- Two parallel rods guide a saw as it plunges into a wall. This is one of them.
- Datum: the front face of the plate that carries the rods. The rod stands square to it in a seat 3 mm deep and is fixed from the plate's far side.
- A sliding block 60 mm long runs on the rod in dry polymer bushes. It starts against the plate and travels 70 mm.
- The free end has to hold an end stop and a dust cover, both removable.
- Load: 300 N across the two rods, acting 200 mm in front of the plate. The saw should move no more than a few tenths of a millimetre.
- Abrasive brick dust, no lubrication.
- Quantity: 800 a year.

The rod is a short cantilever that also serves as a bearing track. Ground, hardened shafting brings a finished surface that resists grit, so I cut it to length: 3 mm of seat, 60 mm of block and 70 mm of travel make 133 mm.

Stiffness sets the diameter. With 150 N acting 200 mm out, a 20 mm rod bends about 0.12 mm at its end. It also tilts there by 0.0016, which adds 0.11 mm over the 70 mm from there to the load, so the bending moves the saw about 0.23 mm. A 16 mm rod would bend 2.4 times as much and let the saw move 0.56 mm, which is too far. The stress at the root, with the screw hole taken off, is 150 × 200 / 736 = 41 MPa.

Both ends are tapped M10, 24 mm deep, in the soft core. One thread pulls the rod into its seat and the other holds stop and cover. Small 0.3 mm chamfers spare the bushes when the block is slid on.

The part in CadQuery (millimetres):

```python
"""Plunge rod. Its origin is the end in the seat, 3 mm behind the plate's front face; z runs to the free end."""

import cadquery as cq

ROD_TAP = (10, 24)
PLUNGE_TRAVEL = 70
PLUNGE_ROD_D = 20
ROD_SEAT = 3
PLUNGE_BLOCK = (120, 30, 60)
PLUNGE_REACH = PLUNGE_BLOCK[2] + PLUNGE_TRAVEL

length = ROD_SEAT + PLUNGE_REACH
d = PLUNGE_ROD_D
tap = ROD_TAP

shaft = cq.Workplane("XY").circle(d / 2).extrude(length).edges("%CIRCLE").chamfer(0.3)
for end in ("<Z", ">Z"):
    shaft = shaft.faces(end).workplane(origin=(0, 0, 0)).circle(tap[0] / 2).cutBlind(-tap[1])

result = shaft
```
